Please design the cover over the moving jaws of a small gripper. Take z = 0 at the deck it stands on, and x, y from the middle. The deck is 110 x 46, with a rim along each long side, 1.2 thick and 0.9 high. On ball blocks that reach out to y = ±21.4, two jaw slides run inside, up to z = 14.3 and out to y = ±21.3. From them four ribs, 20 x 6 with 1 mm corners, rise at y = ±13 to the fingers' undersides at z = 19.8. On each side of the middle the ribs sweep x from 4.5 to 45.5. End stops, 43 wide and at most 12 high, with 2.5 mm outer corners, have outer faces at x = ±50.9 with M2.5 threads at y = ±13, z = 5. The cover must line up with the deck's outline and lift off wherever the jaws happen to stand. It carries no working load. Indoors, IP20. We build 500 a year.

Lifting off at any jaw position decides the roof. It has four slots, each from x = 2 to 46 and 6.8 wide, so they clear the whole sweep of the ribs with 0.4 mm at each side. A 4 mm web stays between the left and right pairs. The fingers bridge the ribs above the roof, so they come off first.

The cover is a hollow cap milled from 6061 and anodised. The slides' ball blocks need 42.8 mm of the 46 mm width, so the long walls are only 1.2 mm thick and leave 0.4 mm of air. The 1.5 mm roof clears the slides by 0.5 mm. Its top is at z = 16.3, 3.5 mm under the fingers.

The end walls can be 4 mm thick. They reach down to the deck and fit between the rims with 0.1 mm a side, which locates the cover across. The long walls stop 0.1 mm above the rims, so the cover stands on its ends alone. Two sunk M2.5 screws in each end go into the stops and leave the top clear.

The part in FreeCAD (millimetres):

```python
"""Head cover. z = 0 is the seam over the deck's rims, 1 mm above the deck.

HOUSING_H, SEAM_Z, HEAD_TOP_Z and HEAD_SCREW_Z are heights above the gripper's underside.
"""

import FreeCAD as App
import Part
from FreeCAD import Vector

CLEARANCE = {2.5: 2.9, 3: 3.4}
LEAD_IN = 0.3
LENGTH = 110
WIDTH = 46
HOUSING_H = 73.5
COVER_T = 4
INNER_L = LENGTH - 2 * COVER_T
BASE_T, HEAD_TOP_Z = 3.5, 92.3
SEAM_Z = HOUSING_H + BASE_T
HEAD_H = HEAD_TOP_Z - SEAM_Z
TOP_CHAMFER, SEAM_CHAMFER = 0.5, 0.3
HEAD_WALL, ROOF_T, HEAD_CORNER_R = 1.2, 1.5, 2.5
HEAD_INNER_W = WIDTH - 2 * HEAD_WALL
HEAD_SCREW_Y, HEAD_SCREW_Z, HEAD_BORE_D, HEAD_BORE_DEPTH = 13, 81, 4.8, 2.6  # depth
SLOT_FROM, SLOT_TO, SLOT_W, SLOT_R = 2, 46, 6.8, 1.6  # the cover lifts off wherever the jaws stand
PILOT_H, PILOT_PLAY = 1, 0.1  # the cover's end walls stand on the base's deck, between its two rims
PILOT_W = HEAD_INNER_W - 2 * PILOT_PLAY
RIB_Y = 13


def box(length, width, height, x=0, y=0, z=0):
    """A box centred on x and y, standing on z."""
    return Part.makeBox(length, width, height, Vector(x - length / 2, y - width / 2, z))


def rounded_box(length, width, height, radius, x=0, y=0, z=0):
    """A box centred on x and y, standing on z, with its upright edges rounded."""
    b = box(length, width, height, x, y, z)
    return b.makeFillet(radius, [e for e in b.Edges if e.BoundBox.ZLength > height / 2])


head = box(LENGTH, WIDTH, HEAD_H)
long_edges = [e for e in head.Edges if e.BoundBox.XLength > LENGTH / 2]
head = head.makeChamfer(TOP_CHAMFER, [e for e in long_edges if e.CenterOfMass.z > HEAD_H / 2])
long_edges = [e for e in head.Edges if e.BoundBox.XLength > LENGTH / 2]
head = head.makeChamfer(SEAM_CHAMFER, [e for e in long_edges if e.CenterOfMass.z < 0.01])

pilots = [box(COVER_T, PILOT_W, PILOT_H, way * (LENGTH - COVER_T) / 2, 0, -PILOT_H) for way in (-1, 1)]
head = head.fuse(pilots).removeSplitter()
head = head.makeChamfer(LEAD_IN, [
    e for e in head.Edges
    if e.CenterOfMass.z < -PILOT_H + 0.01 and abs(e.CenterOfMass.x) < LENGTH / 2 - 0.01
])

head = head.cut(rounded_box(INNER_L, HEAD_INNER_W, HEAD_H - ROOF_T, HEAD_CORNER_R))

cuts = []
for way in (-1, 1):
    for side in (-1, 1):
        cuts.append(rounded_box(SLOT_TO - SLOT_FROM, SLOT_W, ROOF_T, SLOT_R,
                                way * (SLOT_FROM + SLOT_TO) / 2, side * RIB_Y, HEAD_H - ROOF_T))
        screw = Vector(way * LENGTH / 2, side * HEAD_SCREW_Y, HEAD_SCREW_Z - SEAM_Z)
        inward = Vector(-way, 0, 0)
        cuts.append(Part.makeCylinder(CLEARANCE[2.5] / 2, COVER_T, screw, inward))
        cuts.append(Part.makeCylinder(HEAD_BORE_D / 2, HEAD_BORE_DEPTH, screw, inward))
for c in cuts:
    head = head.cut(c)

result = head.removeSplitter()
Part.show(result)
```
